- Inner electrode of a plasma-coating wafer boat. Each face carries six 156 mm square wafers, 11 g each.
- Datum: mid-length x, lower edge y (mm).
- Wafer centres: x -439.5 to 435.5 every 175, y 95, turned 3° clockwise. Each pair shares three push-in pins, diameter 6.017 to 6.025, at (79.6, 25), (-79.6, -55), (-60, -79.6) in its turned axes.
- Alumina spacers, diameter 10, on 6 mm rods: x 0, ±175, ±350, ±525; y 8 and 177.
- Feed blocks clamp both faces with 500 N: x ±560 to ±600, y 94 to 124. Their 8 mm rods: x ±570 and ±590, y 115.
- Opposite-polarity blocks: x ±560 to ±600, y 0 to 30. Stay 5 mm clear.
- Electrode pitch 13.25, gaps 11 ± 0.1.
- Up to 500 °C; silane, ammonia, plasma; hydrofluoric acid cleaning. No metal.
- Expansion near alumina's 7.4 to 8.2 µm/m K.
- Under 0.4 kg.
- 4,000 a year.

The plate must conduct, survive plasma and hydrofluoric acid, and contain no metal. Purified fine-grain graphite does this, and a grade of 7.6 µm/m K grows with the alumina.

Pitch less gap fixes the thickness: 13.25 - 11 = 2.25 mm. Sheet is sliced and ground to that, then routed dry, so the pores take up no coolant.

The body stops at x = ±533, 27 mm short of the opposite-polarity blocks. Only a 30 mm high tab at each end runs on to the feed blocks. Its R25 roots ease the stress in brittle graphite and end 2 mm before the clamped faces, which stay flat.

Six 140 mm windows, turned with the wafers, leave 8 mm of land under each rim. They remove about 79 g each; a closed plate would weigh about 0.8 kg. The two wafers over a window cover each other's backs.

Pin holes are reamed to 6 H7, giving 0.005 to 0.025 mm of interference.

The model, in CadQuery:

```python
"""High tab plate."""

import cadquery as cq

PLATE_T = 2.25
PLATE_L, PLATE_H, CORNER_R = 1200, 185, 5
BAYS, BAY, TIE_EDGE = 6, 175, 8
HIGH_TAB_TOP, TAB_R = 124, 25
TIE_HOLE, ROW_HOLE = 6.2, 8.2
BODY_L = BAYS * BAY + 2 * TIE_EDGE
TIE_PLACES = [((i - BAYS / 2) * BAY, y) for y in (PLATE_H - TIE_EDGE, TIE_EDGE) for i in range(BAYS + 1)]
WAFER, WAFER_Y, LEAN = 156, 95, 3
WINDOW, WINDOW_R = 140, 15
SET_BACK = 2
POCKETS = [cq.Location(((i - (BAYS - 1) / 2) * BAY - SET_BACK, WAFER_Y, 0), (0, 0, 1), -LEAN) for i in range(BAYS)]
PIN_HOLE = 6
NECK_D = 3.2
PIN_HIGH, PIN_LOW, PIN_ASIDE = 25, 55, 60  # from the middle of the wafer, which slides home up to a friction of 0.4
PIN_OUT = (WAFER + NECK_D) / 2
PIN_PLACES = [
    (pocket * cq.Location((x, y, 0))).toTuple()[0]
    for pocket in POCKETS
    for x, y in ((PIN_OUT, PIN_HIGH), (-PIN_OUT, -PIN_LOW), (-PIN_ASIDE, -PIN_OUT))
]
BLOCK_L = 40
BLOCK_H = 30
ROW_SPACING, ROW_EDGE = 20, 9
ROW_Y = (PLATE_L - BLOCK_L) / 2
INNER, OUTER = ROW_Y - ROW_SPACING / 2, ROW_Y + ROW_SPACING / 2
tab_top = HIGH_TAB_TOP
tab_h = BLOCK_H
rod_y = HIGH_TAB_TOP - ROW_EDGE

tabs = cq.Workplane("XY").center(0, tab_top - tab_h / 2).rect(PLATE_L, tab_h).extrude(PLATE_T)
window = cq.Sketch().rect(WINDOW, WINDOW).vertices().fillet(WINDOW_R).reset()

result = (
    cq.Workplane("XY")
    .center(0, PLATE_H / 2)
    .rect(BODY_L, PLATE_H)
    .extrude(PLATE_T)
    .edges("|Z")
    .fillet(CORNER_R)
    .union(tabs)
    .edges("|Z")
    .edges(
        cq.selectors.BoxSelector(
            (-BODY_L / 2 - 1, tab_top - tab_h - 1, -1),
            (BODY_L / 2 + 1, tab_top + 1, PLATE_T + 1),
        )
    )
    .fillet(TAB_R)
    .cut(cq.Workplane("XY").placeSketch(*[window.moved(pocket) for pocket in POCKETS]).extrude(PLATE_T))
    .faces(">Z")
    .workplane(origin=(0, 0, PLATE_T))
    .pushPoints(TIE_PLACES)
    .hole(TIE_HOLE)
    .pushPoints([(x, rod_y) for x in (-OUTER, -INNER, INNER, OUTER)])
    .hole(ROW_HOLE)
    .pushPoints(PIN_PLACES)
    .hole(PIN_HOLE)
)
```
